The visible cabinet of a hospital robot carries on the shape of the skirt below it: an octagon 436 by 450 mm with corners cut by 105 mm and rounded to 70 mm. Measured from the floor, it stands on a deck at 242 mm, where M4 screws come up in pairs 36 mm apart at the four corner flats, and it meets a plastic collar at 842 mm, or 720 mm in front of the sloping screen; at the back a screwed cover spans 296 to 622 mm and a hinged door 657 to 815 mm. Each side holds a lamp unit that enters through an 84 by 394 mm window centred at 516 mm, and a loudspeaker at 787 mm; a camera looks out in front at 460 mm, above a badge with an M8 stem at 361 mm. Low at the back, at 276 mm, a hose coupling 24 mm wide is reached through the shell to drain the water tank, and a switch inside, above the door at 816 mm, tells whether it is shut. Inner frames carry the structure, staff wipe and touch it daily, and 300 are needed a year.

The frames bear the weight, so this is a skin, and 1.2 mm DC01 is enough to hold lamps, door and camera. At 300 a year I fold it rather than pay for a large moulding tool.

The whole outline unrolls to a blank about 1.5 m long. The laser cuts every opening in it while it is flat. The eight corners are rolled to 70 mm and one seam is left at the back, where it is welded and ground flush.

Four tabs, 56 mm wide, fold inward at the corner flats and take nuts, so the screws come from under the deck and none shows. The upper edge drops round the screen.

Each loudspeaker sits behind 61 holes of 2 mm. The blank's edges are brushed by hand to a break of 0.25 mm before bending, then the shell is powder coated.

The model, in CadQuery:

```python
"""Shell."""

import math
import cadquery as cq

HALF_WIDTH, HALF_DEPTH, CORNER, CORNER_R = 218, 225, 105, 70
SHEET, DOOR_T = 1.2, 2  # skirt and shell, and the door
FOLD_R = 1.5  # inner radius in sheet up to 1.5 thick
EDGE_BREAK = 0.25  # brushed onto the blank's cut edges, as it is too large to tumble
DECK_TOP = 242
SHELL_FRONT, SHELL_TOP, SHELL_RAMP_Y = 720, 842, -200
COLLAR_TOP = 895
SLOPE_TILT = 35
SLOT, SLOT_Z = (54, 13), 460
BADGE_Z = 361
SPEAKER_Z, SPEAKER_HOLE, SPEAKER_PITCH = 787, 2, 5
SHELL_SEAM_X, TAB_IN, TAB_PITCH = -60, 14, 36
DOOR_Z, DOOR_HEIGHT, DOOR_LAP, DOOR_EDGE = 736, 158, 8, 5  # rear door, hinged below; its edges lie past the middle of the rear corners
HINGE_PITCH = 120
HINGE_HOLES = (18, 12)
DOOR_SWITCH_X = 55
DOOR_SILL, DOOR_HEAD = DOOR_Z - DOOR_HEIGHT / 2 + DOOR_LAP, DOOR_Z + DOOR_HEIGHT / 2 - DOOR_LAP
HATCH_Z, HATCH_HEIGHT, HATCH_LAP = 459, 326, 8  # the screwed cover at the back, and its lap over the opening above and below
HATCH_SCREW = 19
HATCH_WAY = 30
SIDE_LAMP_Z = 516
BAR, BAR_SPAN, BAR_SCREW_Y = (104, 16, 2.5), 404, 47
WINDOW = (84, 394)
WINDOW_PLAY = 0.5
DRAIN_Z = 276
DRAIN_WAY = 28
CASES = {"Door switch": (24, 12, 9, 3)}
EAR = 10
CLEAR = {8: 9}
CLINCH_HOLE = {3: 4.2, 4: 5.4}
SIDES = (1, -1)


def tan(degrees):
    return math.tan(math.radians(degrees))


def polar(r, degrees):
    return r * math.cos(math.radians(degrees)), r * math.sin(math.radians(degrees))


def plan(z, height, inset=0):
    """A column on the octagon, set in by inset."""
    w, d, c, r = HALF_WIDTH - inset, HALF_DEPTH - inset, CORNER - inset * (2 - math.sqrt(2)), CORNER_R - inset
    points = [(w - c, -d), (w, c - d), (w, d - c), (w - c, d), (c - w, d), (-w, d - c), (-w, c - d), (c - w, -d)]
    return cq.Workplane("XY", origin=(0, 0, z)).polyline(points).close().extrude(height).edges("|Z").fillet(r)


def front():
    """Just inside the front wall, facing out."""
    return cq.Workplane("XZ", origin=(0, 5 - HALF_DEPTH, 0))


def rear():
    """Just outside the rear wall, facing in."""
    return cq.Workplane("XZ", origin=(0, HALF_DEPTH + 5, 0))


def flanks():
    """Just outside the left flank, facing across to the right one."""
    return cq.Workplane("YZ", origin=(-HALF_WIDTH - 5, 0, 0))


ACROSS = 2 * HALF_WIDTH + 10

# Upright planes on the corner flats: x along the wall, y up, z outward
CORNERS = [
    cq.Plane(origin=(i * (HALF_WIDTH - CORNER / 2), j * (HALF_DEPTH - CORNER / 2), 0), xDir=(-j, i, 0), normal=(i, j, 0))
    for j in (-1, 1)
    for i in SIDES
]
REAR_RIGHT, REAR_LEFT = CORNERS[2:]
RAMP_END_Y = SHELL_RAMP_Y + (SHELL_TOP - SHELL_FRONT) * tan(SLOPE_TILT)
TAB_HOLES = [wall.toWorldCoords((s * TAB_PITCH / 2, 0, -TAB_IN)) for wall in CORNERS for s in SIDES]
CAMERA_EARS = [(s * 39, SLOT_Z) for s in SIDES]
SPEAKER_EARS = [(s * 34, SPEAKER_Z) for s in SIDES]
DOOR_SWITCH_EARS = [(DOOR_SWITCH_X + s * (CASES["Door switch"][0] + EAR) / 2, DOOR_HEAD + 9) for s in SIDES]
HINGE_SHELL_HOLES = [
    (s * HINGE_PITCH / 2 + k * HINGE_HOLES[1], DOOR_SILL - DOOR_LAP - 2 - HINGE_HOLES[0]) for s in SIDES for k in SIDES
]
BAR_LAP = (BAR_SPAN - WINDOW[1]) / 2 + WINDOW_PLAY
BAR_HOLE_Z = BAR_SPAN / 2 - BAR_LAP + (BAR_LAP - BAR[1]) / 2
WINDOW_HOLES = [(s * BAR_SCREW_Y, SIDE_LAMP_Z + k * BAR_HOLE_Z) for s in SIDES for k in SIDES]
GRILLE = [
    (SPEAKER_PITCH * (i + j / 2), SPEAKER_Z + SPEAKER_PITCH * j * math.sqrt(3) / 2)
    for i in range(-4, 5)
    for j in range(-4, 5)
    if abs(i + j) < 5
]


def cut_edges(sheet):
    """Where the broad faces of a sheet end; a cut face is no wider than the door is thick."""
    broad = [face for face in sheet.faces().vals() if 2 * face.Area() > DOOR_T * face.outerWire().Length()]
    edges = [edge for face in broad for edge in face.Edges()]
    return [edge for edge in edges if sum(edge.isSame(other) for other in edges) == 1]


def fold_in(sheet, wall, z, width, leg):
    """A tab, cut free at the lower edge of a flat and folded inward with its underside at z."""
    rise = SHEET + FOLD_R
    inside = cq.Workplane(wall).workplane(offset=-5)
    gap = inside.center(0, z + rise - 15).rect(width, 30).extrude(10)
    reliefs = (
        cq.Workplane(wall)
        .workplane(offset=-5)
        .pushPoints([(s * (width + 1.5) / 2, z + rise + 1 - 15) for s in SIDES])
        .rect(1.5, 30)
        .extrude(10)
    )
    tab = (
        cq.Workplane(cq.Plane(origin=wall.origin, xDir=-wall.zDir, normal=wall.xDir))
        .workplane(offset=-width / 2)
        .moveTo(0, z + rise + 1)
        .lineTo(0, z + rise)
        .tangentArcPoint((rise, z), relative=False)
        .lineTo(leg, z)
        .lineTo(leg, z + SHEET)
        .lineTo(rise, z + SHEET)
        .tangentArcPoint((SHEET, z + rise), relative=False)
        .lineTo(SHEET, z + rise + 1)
        .close()
        .extrude(width)
    )
    return sheet.cut(gap).cut(reliefs).union(tab)


def door_zone(edge, low, high):
    """What lies behind the lines that cross both rear corners at edge."""
    ends = [
        wall.toWorldCoords((u, 0, w))
        for wall, u, w in ((REAR_RIGHT, edge, 90), (REAR_RIGHT, edge, -20), (REAR_LEFT, -edge, -20), (REAR_LEFT, -edge, 90))
    ]
    return cq.Workplane("XY", origin=(0, 0, low)).polyline([(p.x, p.y) for p in ends]).close().extrude(high - low)


def is_sheet_corner(edge, t, zs):
    """The edges across the sheet at the corners of door and hatch, or of their openings."""
    c = edge.Center()
    return (
        edge.geomType() == "LINE"
        and abs(edge.Length() - t) < 0.01
        and c.y > 150
        and abs(c.x) > 130
        and any(abs(c.z - z) < 0.01 for z in zs)
    )


def shell_drop():
    """What lies above the shell's upper edge where it drops round the screen."""
    drop = cq.Workplane("XY", origin=(0, RAMP_END_Y + 20 - HALF_DEPTH / 2, SHELL_FRONT)).rect(3 * HALF_WIDTH, HALF_DEPTH).extrude(200)
    for s in SIDES:
        start = cq.Vector(s * (HALF_WIDTH - CORNER + HALF_DEPTH + SHELL_RAMP_Y), SHELL_RAMP_Y, SHELL_FRONT)
        end = cq.Vector(s * (HALF_WIDTH - 3.5), RAMP_END_Y, SHELL_TOP)
        normal = cq.Vector(*polar(1, -90 + s * 55), 0).cross(end - start) * s
        drop = drop.intersect(cq.Workplane(cq.Plane(origin=start, normal=normal)).rect(2000, 2000).extrude(1000))
    return drop


hatch = [HATCH_Z + s * (HATCH_HEIGHT / 2 - HATCH_LAP) for s in (-1, 1)]

shell = (
    plan(DECK_TOP, SHELL_TOP - DECK_TOP)
    .cut(plan(0, COLLAR_TOP, SHEET))
    .cut(shell_drop())
    .cut(door_zone(DOOR_LAP - DOOR_EDGE, DOOR_SILL, DOOR_HEAD))
    .cut(door_zone(HATCH_WAY, *hatch))
)
shell = shell.edges().filter(lambda e: is_sheet_corner(e, SHEET, (DOOR_SILL, DOOR_HEAD, *hatch))).fillet(6)
for wall in CORNERS:
    shell = fold_in(shell, wall, DECK_TOP, TAB_PITCH + 20, TAB_IN + 8)
shell = shell.cut(front().center(0, SLOT_Z).slot2D(*SLOT).extrude(10))
shell = shell.cut(rear().center(0, DRAIN_Z).circle(DRAIN_WAY / 2).extrude(10))
shell = shell.newObject(cut_edges(shell)).chamfer(EDGE_BREAK)

# welded and ground flush
shell = shell.cut(cq.Workplane("XY", origin=(SHELL_SEAM_X, HALF_DEPTH, 0)).box(0.2, 10, 2 * COLLAR_TOP))

shell = shell.cut(
    cq.Workplane("XY", origin=(0, 0, DECK_TOP - 2)).pushPoints(TAB_HOLES).circle(CLINCH_HOLE[4] / 2).extrude(5)
)

# Flanks: lamp windows, speaker grilles and their studs
shell = (
    shell.cut(flanks().center(0, SIDE_LAMP_Z).rect(*WINDOW).extrude(ACROSS))
    .cut(flanks().pushPoints(GRILLE).circle(SPEAKER_HOLE / 2).extrude(ACROSS))
    .cut(flanks().pushPoints(SPEAKER_EARS).circle(3 / 2).extrude(ACROSS))
    .cut(flanks().pushPoints(WINDOW_HOLES).circle(CLINCH_HOLE[3] / 2).extrude(ACROSS))
)

# Front: badge and camera
shell = (
    shell.cut(front().center(0, BADGE_Z).circle(CLEAR[8] / 2).extrude(10))
    .cut(front().pushPoints(CAMERA_EARS).circle(3 / 2).extrude(10))
)

# Rear: door switch, hinges and hatch
shell = (
    shell.cut(rear().pushPoints(DOOR_SWITCH_EARS).circle(3 / 2).extrude(10))
    .cut(rear().pushPoints(HINGE_SHELL_HOLES).circle(CLINCH_HOLE[4] / 2).extrude(10))
)
for wall, s in zip((REAR_RIGHT, REAR_LEFT), SIDES):
    shell = shell.cut(
        cq.Workplane(wall)
        .workplane(offset=-5)
        .pushPoints([(s * HATCH_SCREW, HATCH_Z + k * (HATCH_HEIGHT / 2 - 20)) for k in (1, 0, -1)])
        .circle(CLINCH_HOLE[4] / 2)
        .extrude(10)
    )

result = shell
```
